Design the sheet for a servo motor's stator core: 2.8 million a year, for 49 mm of core in each of 20,000 motors.

All sizes are from the motor's axis. An eight-pole rotor, 43 mm in diameter, turns inside with a 0.5 mm gap at up to 5000 rpm. Outside, an aluminium tube of 74.87 mm bore is shrunk on and must still grip at 95 C. The tube has one groove, 3.4 mm wide, that reaches 38.9 mm radius and sets the core's angle.

Twelve coils, one to a tooth, have 150 turns of 0.425 mm wire; each coil side needs 35 mm² inside 0.2 mm insulation. We can't wind with a needle through a narrow slot, so the winder needs free space round each tooth. An insulating cap at each tooth end has a 1.5 mm peg at 34.2 mm radius on the tooth's centre line. Peak torque is 7.16 N m.

Eight poles at 5000 rpm cycle the field at 333 Hz, so the sheet is thin: 0.35 mm M270-35A, stamped in a progressive die.

- The ring is 75 mm outside and 44 inside. The diameter is held to ±0.045, for 0.13 mm of shrink in the middle of the band.
- Teeth are 6 mm wide. The yoke is 3.3 mm behind each slot, for the flux of half a tooth; at the joints described below, 2.1 to 2.5 mm of that is left.
- The winder's space comes from cutting the ring into a chain. The yoke is sheared behind each slot up to a 0.8 mm hole, which leaves a 0.4 mm hinge at the rim. At one seam the cut runs right through into a notch.
- Shearing removes no metal, so the joints close face to face after winding.
- Slot mouths can then be narrow, 2.4 mm.
- A tab 3 mm wide and 1.2 high enters the tube's groove with 0.2 mm of play. Twelve 1.6 mm holes take the caps' pegs.

The model, in FreeCAD:

```python
"""Lamination. A chain of twelve teeth. The stack is opened at its seam until the teeth stand apart, wound in layers, and closed again."""

import math
import FreeCAD as App
import Part
from FreeCAD import Vector

TEETH, STATOR_D, STATOR_BORE = 12, 75, 44
LAMINATION_T = 0.35
TOOTH_WIDE, TIP_BACK, YOKE, SLOT_MOUTH, SLOT_R = 6, 23.1, 33, 2.4, 0.4
HINGE, HINGE_HOLE, SEAM_NOTCH, SLIT = 0.4, 0.8, 2.4, 0.02  # the yoke is sheared behind each slot, up to a hinge or the seam's notch
ALIGN_D, ALIGN_R = 1.6, 34.2
TAB_WIDE = 3
TAB_HIGH = 1.2
TAB_R = 0.5
TOOTH_ANGLE = 360 / TEETH
Z = Vector(0, 0, 1)


def tan(degrees):
    return math.tan(math.radians(degrees))


def polar(r, degrees):
    return Vector(r * math.cos(math.radians(degrees)), r * math.sin(math.radians(degrees)), 0)


SLIT_FROM, HINGE_R = YOKE / math.cos(math.pi / TEETH), STATOR_D / 2 - HINGE - HINGE_HOLE / 2
SEAM_ANGLE, *HINGE_ANGLES = [180 + (k + 0.5) * TOOTH_ANGLE for k in range(TEETH)]


def slot_outline():
    """One slot, between the tooth on +x and the next."""
    half = TOOTH_ANGLE / 2
    mouth = TIP_BACK * tan(half) - SLOT_MOUTH / 2 / math.cos(math.radians(half))
    side = [(TIP_BACK - 4, mouth - 4 * tan(half)), (TIP_BACK, mouth), (TIP_BACK, TOOTH_WIDE / 2), (YOKE, TOOTH_WIDE / 2)]
    turn = App.Rotation(Z, TOOTH_ANGLE)
    other = [turn.multVec(Vector(u, -v, 0)) for u, v in side[::-1]]
    return [*[Vector(u, v, 0) for u, v in side], Vector(YOKE, YOKE * tan(half), 0), *other]


def upright_edges(shape):
    return [e for e in shape.Edges if e.BoundBox.ZLength > LAMINATION_T / 2]


def slot_solid():
    points = slot_outline()
    slot = Part.Face(Part.makePolygon(points + points[:1])).extrude(Z * LAMINATION_T)
    corners = [
        e for e in upright_edges(slot)
        if TIP_BACK < math.hypot(e.CenterOfMass.x, e.CenterOfMass.y) < SLIT_FROM - 0.1
    ]
    return slot.makeFillet(SLOT_R, corners)


def around(shape, start=0):
    return [shape.rotated(Vector(0, 0, 0), Z, start + k * TOOTH_ANGLE) for k in range(TEETH)]


slot = slot_solid()
tab = Part.makeBox(2 * TAB_HIGH, TAB_WIDE, LAMINATION_T, Vector(STATOR_D / 2 - TAB_HIGH, -TAB_WIDE / 2, 0))
tab = tab.makeFillet(TAB_R, upright_edges(tab))

lamination = Part.makeCylinder(STATOR_D / 2, LAMINATION_T).fuse(tab).removeSplitter()
lamination = lamination.cut(Part.makeCylinder(STATOR_BORE / 2, LAMINATION_T))
lamination = lamination.cut(around(slot))

holes = around(Part.makeCylinder(ALIGN_D / 2, LAMINATION_T, Vector(ALIGN_R, 0, 0)))
holes += [Part.makeCylinder(HINGE_HOLE / 2, LAMINATION_T, polar(HINGE_R, angle)) for angle in HINGE_ANGLES]
holes.append(Part.makeCylinder(SEAM_NOTCH / 2, LAMINATION_T, polar(STATOR_D / 2, SEAM_ANGLE)))
lamination = lamination.cut(holes)

# each slit starts in the open slot
slit = Part.makeBox(HINGE_R - YOKE, SLIT, LAMINATION_T, Vector(YOKE, -SLIT / 2, 0))
lamination = lamination.cut(around(slit, SEAM_ANGLE))

result = lamination.removeSplitter()
Part.show(result)
```
